Each drive wheel of a 90 kg indoor robot turns on a standing axle, which lies in a slot under a suspension arm. This part holds it there. Heights are measured from the axle's centreline.

- Axle: 16 mm round with flats 14 mm apart, top and bottom, each about 7.7 mm wide; it is gripped for 20 mm, counted from the arm's outer face
- Arm: 25 mm thick, underside 6.5 mm below the centreline, reaching 28 mm behind it
- Two M6 threads in that underside, at mid-thickness, 18 mm ahead of and behind the axle, 17 mm deep
- Worst wheel load: 441 N at 54 mm from the middle of the grip, which is 24 N m of bending
- Motor torque to hold: 10 N m
- A brake lies against the arm's outer face, so nothing may stand past it
- Free depth, screw heads included: 23 mm
- 400 a year, indoors

The axle must not rock or turn in its slot, so the clamping force has to stay well within the flats. Two M6 screws at 4 kN each give 8 kN. Even if one flat takes it all, 24 N m shifts that force by 24 / 8 = 3 mm along the axle, with 7.5 mm to the grip's nearer end; 10 N m shifts it by 1.3 mm across, with 3.8 mm to the flat's edge.

The cap is then a beam between screws 36 mm apart. At 25 × 10 mm its section modulus is 417 mm³, and 4 kN × 16 mm gives about 154 MPa. That suits 6061-T6, sawn from flat bar with two 6.6 mm holes drilled; nothing needs milling.

It is as wide as the arm and 54 mm long. Its top meets the flat 7 mm below the centreline, so 0.5 mm stays open to the arm and all the screw force reaches the axle. Cap and button heads end 20.3 mm down.

The part in CadQuery (millimetres):

```python
"""Axle cap: z = 0 on its underside, 17 below the axle's centreline; x runs along the axle, y along the arm."""

import cadquery as cq

SIDES = (-1, 1)  # behind and ahead of the axle
CLEAR = {3: 3.4, 4: 4.5, 5: 5.5, 6: 6.6, 8: 9}  # ISO 273, medium
ROCKER_T = 25
CAP_L = 54
CAP_T = 10
CAP_SCREW_Y = 18


def make_axle_cap():
    return (
        cq.Workplane("XY")
        .box(ROCKER_T, CAP_L, CAP_T, centered=(True, True, False))
        .faces(">Z")
        .workplane(origin=(0, 0, 0))
        .pushPoints([(0, side * CAP_SCREW_Y) for side in SIDES])
        .hole(CLEAR[6])
    )


result = make_axle_cap()
```
